Each of these fixes a battery contact to the end wall of a plastic holder for two AA cells, and two of them are also what the cell's plus pole touches.

The wall is 1.3 mm thick with a 2.5 mm hole on the cell's axis. The contact, a wire loop or a tag, is 0.5 mm thick, has a 2.5 mm eye and lies against the wall's inside. On the spring side, the fixing and the tool behind it have to come in through the coil, which leaves 4.1 mm clear. The outside of the wall is open to a tool.

The joint carries 1.2 A with both motors stalled, and must hold the contact tight without cracking the wall. Used indoors. Four go into each product, so 80,000 a year.

The fixing conducts as well as clamps, so I choose brass, C260, which is also soft enough to roll over without splitting. It is a hollow rivet, extruded and headed from wire and then pierced.

The made head goes inside, on the contact. At 3.8 mm it passes the 4.1 mm opening of the coil, and its rounded face, 0.5 mm thick, meets the cell. The barrel is 2.4 mm across for the 2.5 mm hole, and grips 1.3 + 0.5 = 1.8 mm.

The other end is rolled over outside the wall, also to 3.8 mm. A 1.7 mm bore leaves a wall of 0.35 mm, which turns outward under a light press and spares the plastic. That barrel still has 2.25 mm² of brass, so 1.2 A is only 0.5 A/mm².

The model, in CadQuery:

```python
"""Eyelet. As set: its made head lies on the contact at z = 0, inside the holder, and its other end is rolled over outside the wall."""

import cadquery as cq

HOLDER_END_WALL = 1.3
EYELET_D, EYELET_BORE, EYELET_HEAD_D, EYELET_HEAD = 2.4, 1.7, 3.8, 0.5
WIRE_D = 0.5

grip, bore, r, head = HOLDER_END_WALL + WIRE_D, EYELET_BORE / 2, EYELET_D / 2, EYELET_HEAD_D / 2
eyelet = (
    cq.Workplane("XZ")
    .polyline([(bore, -EYELET_HEAD), (head, -EYELET_HEAD), (head, 0), (r, 0), (r, grip), (head, grip), (head, grip + EYELET_HEAD),
               (bore, grip + EYELET_HEAD)])
    .close()
    .revolve(360, (0, 0), (0, 1))
    .faces("<Z").edges().fillet(0.4)
    .faces(">Z").edges().fillet(0.3)
)

result = eyelet
```
